Two of these side pieces, of opposite hand, form the upper half of a rolling hip joint on a worn leg device; this is the left-hand one, ten a year. From the flat wall that it stands on, a 5.98 mm shaft in a bush 6 x 8 x 6 mm lies 37 mm out, and the piece must mesh with an equal gear 31.5 mm away (module 1.5, 21 teeth on a full circle, 20° pressure angle), with a tooth gap pointing straight out from the wall. A link 16 mm wide swings on the shaft 0.3 mm off the outer face and must be stopped at 1.3° and 53.3° from square to the wall, both to the left as one looks at that face with the wall below; the wall is 50 mm long here, with M3 threads 21 mm either side of the shaft and, 15 mm to either side, a 3 mm dowel hole and a dowel slot 3.02 mm wide and 3.6 mm long that points at the hole, and cord pull presses about 350 N through the bush toward it.

Gear, bearing seat, stops and foot all have to keep their places relative to each other, so I make them in one piece, milled from 7075-T6 plate. Hard anodising gives the teeth a wearing skin.

The body is 9 mm thick. The bush carries the load: 350 ÷ (6 × 6) = about 10 MPa. The teeth only keep the joint in step. Thirteen tooth gaps are cut, symmetrically about the line out from the wall, so the same tooth outline serves the opposite hand. Their roots have a radius of about 1 mm, which a 2 mm cutter can follow.

Two lugs stand 3.5 mm out from the outer face and meet the link's edges at the two end angles. With 0.3 mm of play they overlap the link by 3.2 mm.

Two legs with a triangular window between them run down to a foot 50 mm long and 9 mm high. The M3 heads sink into 6 mm seats, with 5 mm of metal below. Two dowel holes in the underside fix the shaft's position, so the screws need only clamp.

The model, in CadQuery:

```python
"""Left hip cheek. The origin is on the shaft's axis, in the middle of the thickness; the wall lies at z = -37."""

import math
import cadquery as cq

HIP_ANGLE = 46.3
HIP_FLEXION = 90
HIP_EXTENSION = 14
CLEAR = {3: 3.4, 4: 4.5, 5: 5.5}
DOWEL_D, DOWEL_L, DOWEL_DRILL, DOWEL_ROOM = 3, 10, 2.8, 0.5  # ISO 2338, in reamed holes
EDGE = 0.3  # broken edges and lead-ins
FRAME_H = 50
MODULE, TEETH, GAPS, PRESSURE, BACKLASH = 1.5, 21, 13, 20, 0.3  # the teeth run hard-anodised and greased; links and bushes carry the cords' pull
CENTRES = MODULE * TEETH
TOOTH = 360 / TEETH
TIP_R, FLANK_R, ROOT_R = CENTRES / 2 + MODULE, CENTRES / 2 - 0.4 * MODULE, CENTRES / 2 - 1.4 * MODULE
CHEEK_T = 9
CHEEK_NECK = (9.5, -10)
FORK_RISE, FORK_FOOT, FORK_LEGS, FORK_WINDOW = 37, 9, 19, [(-8.5, -28), (8.5, -28), (0, -16.5)]
FORK_SCREW_X, FORK_SEAT = 21, (6, 4)
FORK_DOWEL_X = 15  # two dowels under each cheek keep bores and teeth in line
CHEEK_CORNER = 1.6  # inside corners
CHEEK_BUSH = (6, 8, 6)
LUG, LUG_H = [(2.5, 0), (9.5, 0), (5, 3.3), (-1, 3.3), (-1, 1)], 3.5  # along the link, and out from its edge
LINK_W = 16
HIP_STOPS = (HIP_ANGLE - HIP_FLEXION / 2, HIP_ANGLE + HIP_EXTENSION / 2)


def cos(degrees):
    return math.cos(math.radians(degrees))


def sin(degrees):
    return math.sin(math.radians(degrees))


def tan(degrees):
    return math.tan(math.radians(degrees))


def polar(radius, degrees):
    return cq.Vector(radius * cos(degrees), radius * sin(degrees))


def inner_face():
    """The cheek's inner face, from which its thickness runs toward -y."""
    return cq.Workplane("XZ", origin=(0, CHEEK_T / 2, 0))


def dowel_hole(depth):
    """A blind reamed hole up from z = 0, with room over the dowel, the drill's run-out and its point."""
    core, reamed = DOWEL_DRILL / 2, depth + DOWEL_ROOM
    return (
        cq.Workplane("XZ")
        .polyline([
            (0, 0),
            (DOWEL_D / 2, 0),
            (DOWEL_D / 2, reamed),
            (core, reamed),
            (core, reamed + DOWEL_ROOM),
            (0, reamed + DOWEL_ROOM + core / tan(59)),
        ])
        .close()
        .revolve(360, (0, 0, 0), (0, 1, 0))
    )


GAP_ANGLES = [90 + TOOTH * (k - GAPS // 2) for k in range(GAPS)]


def tooth_gap():
    """Between two involute flanks, with a round root and an open mouth, along +x."""
    pitch, base = CENTRES / 2, CENTRES / 2 * cos(PRESSURE)
    involute = lambda r: math.degrees(math.sqrt(r * r - base * base) / base - math.acos(base / r))
    half = lambda r: TOOTH / 4 + math.degrees(BACKLASH / 2 / CENTRES) - involute(pitch) + involute(r)
    root = polar(FLANK_R, half(FLANK_R)).y
    lower, upper = [
        [polar(r, hand * half(r)).toTuple()[:2] for r in (FLANK_R, pitch + MODULE / 3, TIP_R + 0.1)]
        for hand in (-1, 1)
    ]
    return (
        inner_face()
        .moveTo(ROOT_R + root, -root)
        .lineTo(*lower[0])
        .threePointArc(lower[1], lower[2])
        .lineTo(TIP_R + 1, -3.2)
        .lineTo(TIP_R + 5, -3.2)
        .lineTo(TIP_R + 5, 3.2)
        .lineTo(TIP_R + 1, 3.2)
        .lineTo(*upper[2])
        .threePointArc(upper[1], upper[0])
        .lineTo(ROOT_R + root, root)
        .threePointArc((ROOT_R, 0), (ROOT_R + root, -root))
        .close()
        .extrude(CHEEK_T)
    )


def cheek_blank():
    """A gear's blank on two legs and a foot. Below its teeth it narrows to the root radius."""
    last = GAP_ANGLES[0] - 0.75 * TOOTH
    toe = (FORK_LEGS, FORK_FOOT - FORK_RISE)
    hip = [n + (n - t) / 5 for n, t in zip(CHEEK_NECK, toe)]
    below = [(0, 0)] + [polar(3 * TIP_R, angle).toTuple()[:2] for angle in (180 - last, 270, last)]
    legs = [(-toe[0], toe[1]), toe, (hip[0], hip[1]), (-hip[0], hip[1])]

    def hollow(edge):
        c = edge.Center()
        return c.z < -1 and (abs(math.hypot(c.x, c.z) - ROOT_R) < 0.01 or abs(abs(c.x) - FORK_LEGS) < 0.01)

    return (
        inner_face().circle(TIP_R).extrude(CHEEK_T)
        .cut(inner_face().polyline(below).close().extrude(CHEEK_T))
        .union(inner_face().circle(ROOT_R).extrude(CHEEK_T))
        .union(inner_face().polyline(legs).close().extrude(CHEEK_T))
        .union(inner_face().center(0, FORK_FOOT / 2 - FORK_RISE).rect(FRAME_H, FORK_FOOT).extrude(CHEEK_T))
        .edges("|Y")
        .filter(hollow)
        .fillet(CHEEK_CORNER)
    )


def cheek_window():
    return inner_face().polyline(FORK_WINDOW).close().extrude(CHEEK_T).edges("|Y").fillet(CHEEK_CORNER)


def stop_lug(angle, edge, hand):
    """A lug that the link's edge meets, at one end of its swing."""
    corners = [polar(u, 90 - angle) + polar(edge * (LINK_W / 2 + w), -angle) for u, w in LUG]
    return (
        cq.Workplane("XZ", origin=(0, -CHEEK_T / 2, 0))
        .polyline([(hand * p.x, p.y) for p in corners])
        .close()
        .extrude(LUG_H)
    )


hand = -1

# Shaft along y, outer face toward -y; a tooth gap points straight up.
cheek = cheek_blank().cut(cheek_window())
gap = tooth_gap()
for angle in GAP_ANGLES:
    cheek = cheek.cut(gap.rotate((0, 0, 0), (0, -1, 0), angle))

cheek = (
    cheek.faces("<Y")
    .workplane(origin=(0, 0, 0))
    .cskHole(CHEEK_BUSH[1], CHEEK_BUSH[1] + 2 * EDGE, 90)
)

for angle, edge in zip(HIP_STOPS, (-1, 1)):
    cheek = cheek.union(stop_lug(angle, edge, hand))

# In the foot's underside.
for end in (-1, 1):
    cheek = cheek.cut(dowel_hole(DOWEL_L / 2).translate((end * FORK_DOWEL_X, 0, -FORK_RISE)))

for side in (-1, 1):
    seat = (side * FORK_SCREW_X, 0, FORK_FOOT - FORK_RISE - FORK_SEAT[1])
    cheek = cheek.cut(cq.Workplane("XY", origin=seat).circle(FORK_SEAT[0] / 2).extrude(FORK_FOOT))
    cheek = cheek.cut(cq.Workplane("XY", origin=seat).circle(CLEAR[3] / 2).extrude(-FORK_FOOT))

result = cheek
```
